- Hangs a spraying drone's tank from a rail of the landing gear.
- Datum: the axis of the rail, a 19.05 mm tube running fore and aft.
- The tank has a downward-facing ledge 35 mm below the datum, with an M5 insert 30.5 mm inboard, entered from below. The insert is moulded in and may stray by 1.5 mm.
- The tank slides in along the rail, so nothing may stand above the ledge more than 14 mm inboard of the datum.
- The bracket must be movable along the rail until the tank is screwed down, then hold fast.
- Load, downward at the insert: 65 N standing, 130 N at full thrust, and about 500 N for an instant in a hard landing.
- Splashed with pesticide and fertiliser.
- Yearly: 1,200.

The part is one outline with a constant thickness, so it is laser-cut from 9.53 mm 6061 plate, with no bend and no tool. Two drillings across the plate, one of them milled out to a slot, finish it.

A 27 mm ring with a 19.2 mm bore slides on the rail. A 1.5 mm slit below it is drawn shut by an M4 screw, clear in the ear and tapped in the web. The 8 mm web drops to an 8 mm foot that reaches under the ledge, with a milled slot for the tank's screw, 5.5 mm wide and 8.5 mm long across the rail. The insert may stray by 1.5 mm, and sliding the bracket helps only along the rail. Across it, a round 5.5 mm hole would give the screw 0.25 mm each way, 1.25 mm too little. The slot gives 1.75 mm each way and leaves 2.75 mm to the foot's end.

The ring's 3.9 mm side wall is the weakest section. If it alone resists the offset load, and the insert has strayed 1.5 mm inboard, full thrust gives 130 N x 20.4 mm / 24 mm³ = 110 MPa. A hard landing would take it past its 276 MPa yield, unless the tank, screwed flat on the foot, keeps the bracket from turning. That needs a drop test.

The model, in FreeCAD:

```python
"""Tank bracket. A hook under the tank's ledge, with its origin on the rail; a screw across the slit draws it shut."""

import FreeCAD as App
import Part
from FreeCAD import Vector
from math import cos, radians, sin

CLEAR = {3: 3.4, 4: 4.5, 5: 5.5}  # clearance holes by screw size
SLIT = 1.5
ARM_Z = 500
CLAMP_H = 50
PLATE_T = 2.28
LOWER_Z = ARM_Z - CLAMP_H / 2 - PLATE_T
LEG_R = 141
LEG_LEAN = 21
LEG_RAKE = 10
LEG_BORE = 19.2
RAIL_Z = 305
LEDGE_Z = 270
LEDGE_SCREW = 156
BRACKET_RING = 27
BRACKET_T = 9.53
BRACKET_WEB = 8
BRACKET_FOOT = 8
BRACKET_PINCH = 17
BRACKET_SLOT = 8.5  # across the rail; takes the 1.5 by which the tank's moulded-in insert strays


def polar(r, angle):
    return r * cos(radians(angle)), r * sin(radians(angle))


def leg_way(sx, sy):
    lean, rake = radians(LEG_LEAN), radians(LEG_RAKE)
    return Vector(sx * sin(lean) * cos(rake), sy * sin(rake), -cos(lean) * cos(rake))


def leg_at(sx, sy, z):
    x, y = polar(LEG_R, 30)
    return Vector(sx * x, sy * y, LOWER_Z) + leg_way(sx, sy) * ((z - LOWER_Z) / leg_way(sx, sy).z)


RAIL_X = leg_at(1, 1, RAIL_Z).x

web, ledge, screw_x = SLIT / 2 + BRACKET_WEB, LEDGE_Z - RAIL_Z, LEDGE_SCREW - RAIL_X
toe, sole, ear = screw_x - 7, ledge - BRACKET_FOOT, -BRACKET_PINCH - 5
bottom = -BRACKET_T / 2

outline = [(-web, 0), (-web, ledge), (toe, ledge), (toe, sole), (0, sole), (0, ear), (web, ear), (web, 0), (-web, 0)]
hook = Part.Face(Part.makePolygon([Vector(x, y, bottom) for x, y in outline])).extrude(Vector(0, 0, BRACKET_T))
corners = [e for e in hook.Edges if e.BoundBox.ZLength > BRACKET_T / 2 and e.CenterOfMass.y < ear - 1]
hook = hook.makeFillet(2, corners)

ring = Part.makeCylinder(BRACKET_RING / 2, BRACKET_T, Vector(0, 0, bottom))
bore = Part.makeCylinder(LEG_BORE / 2, BRACKET_T, Vector(0, 0, bottom))
for c in (ring, bore):
    c.rotate(Vector(0, 0, 0), Vector(0, 0, 1), -90)  # seam towards the slit
slit = Part.makeBox(SLIT, 60, BRACKET_T, Vector(-SLIT / 2, -60, bottom))
body = hook.fuse(ring).removeSplitter().cut(bore).cut(slit)

pinch = Vector(web, -BRACKET_PINCH, 0)
body = body.cut(Part.makeCylinder(CLEAR[4] / 2, web, pinch, Vector(-1, 0, 0)))
body = body.cut(Part.makeCylinder(2, 3 * web, pinch, Vector(-1, 0, 0)))

# the tank's screw
r = CLEAR[5] / 2
left, right = screw_x - BRACKET_SLOT / 2 + r, screw_x + BRACKET_SLOT / 2 - r
slot = Part.Wire([
    Part.LineSegment(Vector(left, ledge, -r), Vector(right, ledge, -r)).toShape(),
    Part.Arc(Vector(right, ledge, -r), Vector(right + r, ledge, 0), Vector(right, ledge, r)).toShape(),
    Part.LineSegment(Vector(right, ledge, r), Vector(left, ledge, r)).toShape(),
    Part.Arc(Vector(left, ledge, r), Vector(left - r, ledge, 0), Vector(left, ledge, -r)).toShape(),
])
body = body.cut(Part.Face(slot).extrude(Vector(0, -BRACKET_FOOT, 0)))

result = body.removeSplitter()
Part.show(result)
```
